Water for a pool robot's propeller comes in from the side, 80 litres a minute, through a part that must stop a 12 mm test finger. Distances run along the shaft from the motor's face: a sealed cap, 50 mm across, ends at 3.5 mm, with a hub 14.5 mm across up to 11.75 mm, two screws on 7.5 mm washers up to 6.9 mm, 12.5 mm to either side of the shaft, and two posts to 12 mm, 30 mm to either side of the shaft; the propeller is 45 mm across and its blades start at 13 mm. A duct follows from 14.5 mm on, with a round recess 48.5 mm across and 1.1 mm deep to be centred by, and is held together with this part by two screws of 2.9 mm in the posts; 60,000 a year, in chlorinated water.

The water needs a wide way in, the finger a narrow one. A cage with slots all round does both: eight slanting bars, about 2 mm wide, join a small ring close to the cap with a plate at the posts' height.

Between ring and plate the slot is about 8 mm high, so the finger's 12 mm body stays out. Its tip tapers to about 4 mm and does get in, but it wedges between cap and plate, 8.5 mm apart, about 2 mm short of the blades. Round the cage that leaves some 900 mm² after the bars, and 1.33 l/s pass at about 1.5 m/s.

Polycarbonate is tough enough for such thin bars. Because they lie on a cone, the two halves of the mould meet between them and no slide is needed.

The plate is 2.5 mm thick and fills the space from posts to duct. Its 45.8 mm opening leaves the propeller 0.4 mm all round. A ridge of 48.3 mm, 1 mm high, centres the duct, and two ears with 3.2 mm holes sit on the posts.

CAD program (CadQuery, mm):

```python
"""Guard."""

from math import radians, tan
import cadquery as cq

CLEAR_D = 3.2
CAP_T = 3.5
GUARD_X = 30
GUARD_Z = 12
EAR_T = 2.5
DUCT_R = 23
GUARD_RING, GUARD_BARS = (16.8, 19, 1.5), 8


def level(z):
    return cq.Workplane("XY", origin=(0, 0, z))


def hanging(z):
    """A plane that looks down."""
    return cq.Workplane(cq.Plane((0, 0, z), (1, 0, 0), (0, 0, -1)))


def post(root, tip, d, draft=0.6):
    """Drafted round boss or pocket, d across at the tip."""
    wide = d / 2 + abs(tip - root) * tan(radians(draft))
    low, high = (wide, d / 2) if tip > root else (d / 2, wide)
    return cq.Workplane(obj=cq.Solid.makeCone(low, high, abs(tip - root), pnt=cq.Vector(0, 0, min(root, tip))))


bar = (
    cq.Workplane("XZ")
    .polyline([
        (GUARD_RING[0] + 0.1, CAP_T + 1.2),
        (GUARD_RING[1] - 0.2, CAP_T + 1.2),
        (DUCT_R + 2.2, GUARD_Z + 0.5),
        (DUCT_R - 0.1, GUARD_Z + 0.5),
    ])
    .close()
    .extrude(1, both=True)
    .intersect(hanging(GUARD_Z + 1).rect(60, 1.9).extrude(10, taper=0.8))
)

ears = (
    level(GUARD_Z)
    .slot2D(2 * GUARD_X + 8, 8)
    .pushPoints([(-GUARD_X, 0), (GUARD_X, 0)])
    .circle(CLEAR_D / 2)
    .extrude(EAR_T)
)
ring = level(CAP_T + 0.1).circle(GUARD_RING[1]).circle(GUARD_RING[0]).extrude(GUARD_RING[2])

guard = (
    level(GUARD_Z)
    .circle(DUCT_R + 2.5)
    .extrude(EAR_T)
    .union(ears)
    .union(post(GUARD_Z + EAR_T, GUARD_Z + EAR_T + 1, 2 * DUCT_R + 2.3, 2))  # pilot for the duct
    .cut(post(GUARD_Z + EAR_T + 2, GUARD_Z, 2 * DUCT_R - 0.2, 1))
    .union(ring)
)
for i in range(GUARD_BARS):
    guard = guard.union(bar.rotate((0, 0, 0), (0, 0, 1), (i + 0.5) * 360 / GUARD_BARS))

result = guard
```
